Several 6 mm stainless pipes pass through the lid of our culture vessel: a gas pipe, a sensor well and the two ends of a cooling loop. Each needs a bush that fixes it in the lid and seals it. With four to a vessel, that makes 1,200 a year.

The lid is 10 mm thick with plain holes of 10.2 mm. On its underside each hole has a recess, 14 mm wide and 1.2 mm deep, for a 10 x 1.5 O-ring. The pipes are built in from below, and M10 x 1 nuts, up to 8.4 mm high, go on from above. The pipe must not turn while its nut is tightened, and it never has to leave its bush. The outermost hole is centred 11 mm from the glass wall.

Below the lid there is culture and up to 0.6 bar. The assembly is washed by hand and autoclaved at 121 °C.

The seal is under the lid, so the bush goes in from below and a nut pulls its collar up. Vessel pressure then presses the collar onto its seat as well.

The collar is 16 mm across. It covers the 14 mm recess and meets the lid on a 1 mm rim, which stops the O-ring's squeeze at 20%. It stays 3 mm from the glass.

Two flats 13 mm apart take a spanner that holds the pipe still. They would cut into the recess's edge, so they start 1.5 mm below the lid and leave the collar round above that.

The 10 mm stem is threaded M10 x 1 and stands 12 mm above the lid, enough for the 8.4 mm nut. Its tip is thinned to 8.4 mm so that the nut starts straight.

The bore is 6.1 mm in the lowest 6.5 mm and 6.6 mm above, so the pipe slides in easily. It is TIG-welded at the collar. Turned 316L suits both weld and culture.

The part in build123d (millimetres):

```python
"""Port bush."""

from build123d import *

PLATE_T = 10
PIPE_D = 6
COLLAR_T = 4.5
STOPPER_FLATS, SMALL_FLATS = [(across, -PLATE_T - 1.5, -PLATE_T - COLLAR_T) for across in (13, 10)]
CUT = Mode.SUBTRACT


def block(xs, ys, zs, mode=Mode.ADD):
    with Locations(tuple(sum(span) / 2 for span in (xs, ys, zs))):
        Box(*[abs(b - a) for a, b in (xs, ys, zs)], mode=mode)


def turned(*profile, mode=Mode.ADD):
    """Revolves (diameter, z) corners, closed along the axis."""
    with BuildSketch(Plane.XZ, mode=Mode.PRIVATE) as half:
        Polygon((0, profile[0][1]), *[(d / 2, z) for d, z in profile], (0, profile[-1][1]), align=None)
    revolve(half.sketch, Axis.Z, mode=mode)


def spanner_flats(across, z0, z1):
    for s in (-1, 1):
        block((-across, across), (s * across / 2, s * across), (z0, z1), CUT)


d = 10
top = 12
flats = STOPPER_FLATS
bore = PIPE_D + 0.1

low, tip = -PLATE_T - COLLAR_T, d - 1.6
with BuildPart() as stem:
    turned((d + 6, low), (d + 6, -PLATE_T), (d, -PLATE_T), (d, top - 3), (tip, top - 2.2), (tip, top - 0.4), (tip - 0.8, top))
    spanner_flats(*flats)
    if bore:
        turned((bore, low), (bore, -PLATE_T + 2), (bore + 0.5, -PLATE_T + 2), (bore + 0.5, top), mode=CUT)  # a pipe is welded in at the collar

result = stem.part
```
